People walk past the side of a quilting machine whose bridge travels to and fro. A barrier at hip height keeps them off, and this is its top member.

- It sits on two upright posts, each 30 mm across the machine and 50 mm along it. The datum is the centre of the front post's top, 710 mm above the floor; the rear post stands 2,000 mm behind it at the same height.
- It must reach at least 350 mm ahead of the front post and 200 mm behind the rear one, but not past the machine's front face, 480 mm ahead.
- Someone may lean on it anywhere with 300 N, sideways or down.
- It must be easy to see.
- Quantity: 200 a year. Dry indoor air with lint.

A straight barrier on two posts is a length of tube. I take 50 × 30 × 2 mm rectangular tube in S235, standing on its narrow side. Its 30 mm width matches the posts, so the sides run flush and weld easily, and its top comes to 760 mm above the floor.

The worst load is 300 N pushed sideways at mid-span, across the weak axis. The moment is 300 × 2,000/4 = 150 N m, and the section modulus 2,900 mm³, which gives 52 MPa. The rail bows about 5 mm and springs back.

The length is 2,690 mm: 420 mm ahead of the front post and 270 mm behind the rear one. Both overhangs exceed what is asked, and the front end stops 60 mm short of the machine's face. The tube is sawn square, welded to its posts and powder coated red with them.

Left open, both ends would hold sawn 2 mm edges at hip height, where people walk past and could cut a hand or catch a sleeve. So I have them deburred, and closed after coating with push-in plastic plugs for 50 × 30 × 2 mm tube. The plugs' heads stand out about 5 mm, for which the 60 mm at the front leaves ample room.

The part in CadQuery (millimetres):

```python
"""Right guard rail, drawn from the middle of its front end, with y to the rear and z up. The centre of the front post's top is at y = 420, z = -25."""

import cadquery as cq

GUARD = (30, 50, 2)
GUARD_FRONT = 60
GUARD_REAR = 2750


def tube(w, h, wall, r=0):
    """The section of a rectangular tube."""
    r = r or 1.6 * wall
    return (
        cq.Sketch()
        .rect(w, h)
        .vertices()
        .fillet(r)
        .reset()
        .face(cq.Sketch().rect(w - 2 * wall, h - 2 * wall).vertices().fillet(r - wall), mode="s")
    )


front = GUARD_FRONT

# both ends are deburred, and plugged after coating
result = cq.Workplane("XZ").placeSketch(tube(*GUARD)).extrude(-(GUARD_REAR - front))
```
